Thrust pulls a drone's propeller up and off its motor, so something must hold the hub down from above. The carbon-fibre hub is 22 mm across and 8 mm thick, with two 3.2 mm holes 12 mm apart about its axis; under them the motor has M3 threads 6 mm deep, and its 4 mm shaft ends 2.9 mm below the hub's top face. The pull reaches 30 N and the torque 0.7 N m, at up to 7,200 rpm, outdoors. Propellers get broken and changed often in hire, and with eight on each of 200 aircraft the need is 1,600 a year.

Two screw heads alone would press on small spots of laminate and wear them at each change of propeller. A metal disc as wide as the hub spreads their force over its whole face. It is turned from 6061 bar and drilled in a jig, and everything on it is symmetrical about the axis, so it adds no imbalance.

The loads are small. Each screw holds 15 N of thrust, and 0.7 N m over 12 mm puts 58 N across it.

Thickness follows from the screw. A countersunk M3 head sinks about 1.7 mm, so a 3 mm disc keeps 1.3 mm of metal under it. A 16 mm screw then passes 3 mm of cap and 8 mm of hub, and has 5 mm of thread in the motor without touching bottom.

The top edge has a 0.6 mm chamfer, and there is a 4 mm hole in the middle.

The part in CadQuery (millimetres):

```python
"""Propeller cap."""

import cadquery as cq

M3_CLEAR = 3.4
M3_SINK = 6.72
SHAFT_D = 4
PROP_HUB = 22
PROP_HOLES = 12
CAP_T = 3
CAP_CHAMFER = 0.6

cap = (
    cq.Workplane("XY")
    .circle(PROP_HUB / 2)
    .extrude(CAP_T)
    .faces(">Z")
    .edges()
    .chamfer(CAP_CHAMFER)
    .faces(">Z")
    .workplane(origin=(0, 0, CAP_T))
    .hole(SHAFT_D)
    .faces(">Z")
    .workplane(origin=(0, 0, CAP_T))
    .rarray(PROP_HOLES, 1, 2, 1)
    .cskHole(M3_CLEAR, M3_SINK, 90)
)

result = cap
```
